Patients rest a forearm in a hard plastic trough during hand therapy. The trough needs a lining.

- The trough is 105 mm long. Its floor is flat for 20 mm across, and the sides curl up on an inner radius of 37.5 mm.
- Laid flat, it measures 88 mm from the middle to each side. Its front edge runs back by 35 mm toward the sides, and its corners are rounded.
- A strip of hook tape, 90 x 20 mm, is sewn along the lining's flat middle, centred 51 mm behind the front edge. The patient wears a cloth wrap on the forearm, never bare skin on the hooks: they grip the strap round the wrap, and keep the arm from sliding out.
- The arm weighs up to 50 N, for half an hour at a time.
- No hard edge of the lining may stand over the trough's rim.
- The skin should stay dry. 300 a year.

Spacer cloth, 2 mm thick, cushions the arm and lets air through, and hook tape can be sewn to it, which foam alone wouldn't hold. Even if the flat middle carried all 50 N, the pressure would be 50 / (20 x 101) = 0.025 MPa.

The pad is cut flat, in the trough's own outline, and glued in. It stays 2 mm inside the front and rear edges, which leaves 101 mm along the middle, enough for the 90 mm tape.

Across, it can't simply copy the trough. The pad lies on the inside of the curve, where the way round is shorter, so its girth is cut to 0.95 of the inset outline: 82 mm a side. Its sides then end just below the rim. The raked front and the round corners follow the trough.

The part in CadQuery (millimetres):

```python
"""Shell pad."""

from math import cos, hypot, radians, sin
import cadquery as cq

SHELL_L = 105
SHELL_HALF_GIRTH = 88
SHELL_R, SHELL_FLAT = 37.5, 20
SHELL_RAKE, SHELL_NOSE, SHELL_CORNER_R = 0.47, 15, 14
PAD_T, PAD_INSET = 2, 2


def shell_rows(inset):
    """The flat blank: for places round the girth, its rear and front edge."""
    half, corner = SHELL_HALF_GIRTH - inset, SHELL_CORNER_R
    steps = [((half - corner) * k / 14, 0) for k in range(15)] + [(half - corner * (1 - sin(radians(a))), corner * (1 - cos(radians(a)))) for a in (18, 36, 54, 72)]
    rows = [(u, inset - SHELL_L + cut, -inset - cut - SHELL_RAKE * (hypot(u, SHELL_NOSE) - SHELL_NOSE)) for u, cut in steps]
    return [(-u, rear, front) for u, rear, front in rows[:0:-1]] + rows


def pad_rows():
    return [(u * 0.95, rear, front) for u, rear, front in shell_rows(PAD_INSET)]


rows = pad_rows()
radius = SHELL_R - PAD_T
t = PAD_T
middle = SHELL_FLAT

sections = []
for u, rear, front in rows:
    flat = max(-middle / 2, min(middle / 2, u))
    angle = (u - flat) / (radius + t / 2)
    place = cq.Plane(
        origin=(rear, flat + (radius + t) * sin(angle), (radius + t) * (1 - cos(angle))),
        xDir=(1, 0, 0),
        normal=(0, -cos(angle), -sin(angle)),
    )
    sections.append(cq.Workplane(place).rect(front - rear, t, centered=False).val())

result = cq.Workplane(obj=cq.Solid.makeLoft(sections))
```
